Two identical shelves tie the side plates of a robot's trunk together, so 1,000 are needed a year. The plates' inner faces stand at x ±84 and are 110 mm deep (y ±55); M4 screws come through them at y ±45, 4 mm above the shelf's underside, and reach 8 mm inward. The lower shelf carries a 7 kg battery, 160 mm wide and 130 mm deep, which starts flush with the shelf's front edge, stands 20 mm out past its rear edge, and which steps can load to 3 g. The upper one carries a circuit board on 5 mm spacers, held by M3 screws at x ±60, y ±37 that reach 5.4 mm below the shelf's top. The battery's top lies 2 mm under that shelf, and nothing may stick out there. A light strip is held to the upper shelf's front edge by two M3 screws at x ±30.

Making both shelves alike means that each has all the holes, which costs the lower one nothing in strength. The screws from the sides need threads in the edge: an M4 in the middle of 8 mm leaves 2 mm of metal above and below, so 8 mm is the thickness. Sheet with bent flanges would hold the sides less squarely. I mill it from 6061.

A central window of 100 × 80 mm and two side windows take out weight. The front and rear rails that remain are 15 mm wide. The battery's middle lies 10 mm behind the shelf's, so the rear rail takes 57.5 / 95 = 61% of its 206 N. With that taken as one load in mid-span, the rail bends at 206 × 0.61 × 168 / 4 / 160 = 33 MPa; the front one bends less.

The board's M3 threads lie in the solid corners between the windows. Their screws end inside the 8 mm, clear of the battery.

CAD program (build123d, mm):

```python
"""Shelf. One lies under the battery; the other lies over it and carries the power board."""

import math
from build123d import *

X, Y, Z = Vector(1, 0, 0), Vector(0, 1, 0), Vector(0, 0, 1)
BOTH = (1, -1)
PITCH = {2: 0.4, 2.5: 0.45, 3: 0.5, 4: 0.7, 5: 0.8, 6: 1, 8: 1.25, 10: 1.5, 16: 1}
TAP_DRILL = {2: 1.6, 2.5: 2.05, 3: 2.5, 4: 3.3, 5: 4.2, 6: 5, 8: 6.8, 10: 8.5}
POST_THREAD = 6
SIDE_IN = 84
SIDE_HALF = 55
SHELF_BOLTS = (-45, 45)
SHELF = 8
LIGHT_SCREWS = (-30, 30)
POWER_SCREWS = [(x, y) for x in (-60, 60) for y in (-37, 37)]
WAY = {"x": X, "y": Y, "z": Z}
ACROSS = {"x": Plane.YZ, "y": Plane.XZ, "z": Plane.XY}
FAR = 500


def spot(axis, at, level):
    return ACROSS[axis].from_local_coords(at) + WAY[axis] * level


def outline(corners):
    """A polygon of (u, v) or (u, v, corner radius)."""
    with BuildSketch() as sketch:
        with BuildLine():
            Polyline([c[:2] for c in corners], close=True)
        make_face()
        for u, v, radius in (c for c in corners if len(c) > 2 and c[2]):
            fillet(sketch.vertices().sort_by_distance((u, v, 0))[0], radius)
    return sketch.sketch


def oblong(u0, u1, v0, v1, radius=0):
    return outline([(u0, v0, radius), (u1, v0, radius), (u1, v1, radius), (u0, v1, radius)])


def pad(sketch, axis, start, end, mode=Mode.ADD):
    extrude(Pos(WAY[axis] * start) * (ACROSS[axis] * sketch), amount=end - start, dir=WAY[axis], mode=mode)


def pocket(sketch, axis, start=-FAR, end=FAR):
    pad(sketch, axis, start, end, Mode.SUBTRACT)


def holes(axis, points, d, mouth, end, lead=0):
    planes = [Plane(spot(axis, p, mouth), z_dir=WAY[axis] * (end - mouth)) for p in points]
    add([Solid.make_cylinder(d / 2, abs(end - mouth), p) for p in planes], mode=Mode.SUBTRACT)
    if lead:
        add([Solid.make_cone(d / 2 + lead, d / 2, lead, p) for p in planes], mode=Mode.SUBTRACT)


def tapped(axis, points, size, mouth, end):
    """Blind threads, drilled three pitches deeper."""
    holes(axis, points, size, mouth, end)
    holes(axis, points, TAP_DRILL[size], end, end + math.copysign(3 * PITCH[size], end - mouth))


with BuildPart() as p:
    pad(oblong(-SIDE_IN, SIDE_IN, -SIDE_HALF, SIDE_HALF), "z", 0, SHELF)
    pocket(oblong(-50, 50, -40, 40, 12), "z")
    for s in BOTH:
        pocket(oblong(s * 58, s * 78, -28, 28, 8), "z")
        tapped("x", [(y, SHELF / 2) for y in SHELF_BOLTS], 4, s * SIDE_IN, s * (SIDE_IN - 9))
    holes("z", POWER_SCREWS, 3, SHELF, 0)
    tapped("y", [(x, SHELF / 2) for x in LIGHT_SCREWS], 3, -SIDE_HALF, POST_THREAD - SIDE_HALF)

result = p.part
```
